- Closes the open tail of a folding handle's tube, which hands and cleaning cloths reach.
- Tube: 76 × 36 mm outside with 8 mm corners, 68 × 28 mm inside with 4 mm corners.
- Datum: the handle's pivot axis, which crosses the tube at half its height. The tube ends 18 mm behind it.
- A 16 mm shaft fills the pivot hole, so it takes up the first 8 mm behind the axis.
- Motion: the tail swings through 115 degrees. Everything must stay within 28 mm of the axis to clear a box below.
- No load but knocks. Indoors. 400 a year.

The swing sets the thickness. With a 2 mm flange the cap ends 20 mm behind the axis, and its edge, 18 mm above or below, passes at 26.9 mm. That leaves about 1 mm of the room.

The flange follows the tube's outline, so no step catches a cloth. Ahead of it a hollow spigot, 67.2 × 27.2 mm with 2 mm walls, goes 8 mm into the tube. Its end stays 2 mm clear of the shaft. The 0.4 mm all round is for the spread of the print and for glue, which is enough to hold a cap that carries nothing. Powder prints vary by about 0.3 mm either way, so with only 0.1 mm all round a spigot could come out 68.1 mm wide for a 68 mm tube. With 0.4 mm the largest print is 67.5 mm wide, and still leaves 0.5 mm for the tube's own tolerance. A gap-filling glue takes up the rest, with the flange held flush while it sets.

For 400 small caps a year I print them from PA12 powder. It is tough enough for knocks and saves a mould.

The model, in OpenSCAD:

```openscad
// Arm cap.

$fn = 96;

CAP_GAP = 0.4;  // all round the spigot, for glue and the spread of a powder print
ARM_W = 76;
ARM_H = 36;
ARM_WALL = 4;
ARM_R = 8;
ARM_TAIL = 18;
eps = 0.01;

// Sketches here read (y, z) and grow toward +x.
module at_x(x) {
    translate([x, 0, 0]) rotate([90, 0, 90]) children();
}

module rounded_rect(length, width, r) {
    offset(r = r) square([length - 2 * r, width - 2 * r], center = true);
}

module box_tube(width, height, wall, r, xs) {
    at_x(xs[0])
        linear_extrude(xs[1] - xs[0])
            difference() {
                rounded_rect(width, height, r);
                rounded_rect(width - 2 * wall, height - 2 * wall, r - wall);
            }
}

module arm_cap() {
    at_x(-ARM_TAIL - 2)
        linear_extrude(2)
            rounded_rect(ARM_W, ARM_H, ARM_R);
    // the spigot is sunk into the plate by eps
    box_tube(
        ARM_W - 2 * ARM_WALL - 2 * CAP_GAP,
        ARM_H - 2 * ARM_WALL - 2 * CAP_GAP,
        2,
        ARM_R - ARM_WALL,
        [-ARM_TAIL - eps, -ARM_TAIL + 8]
    );
}

arm_cap();
```
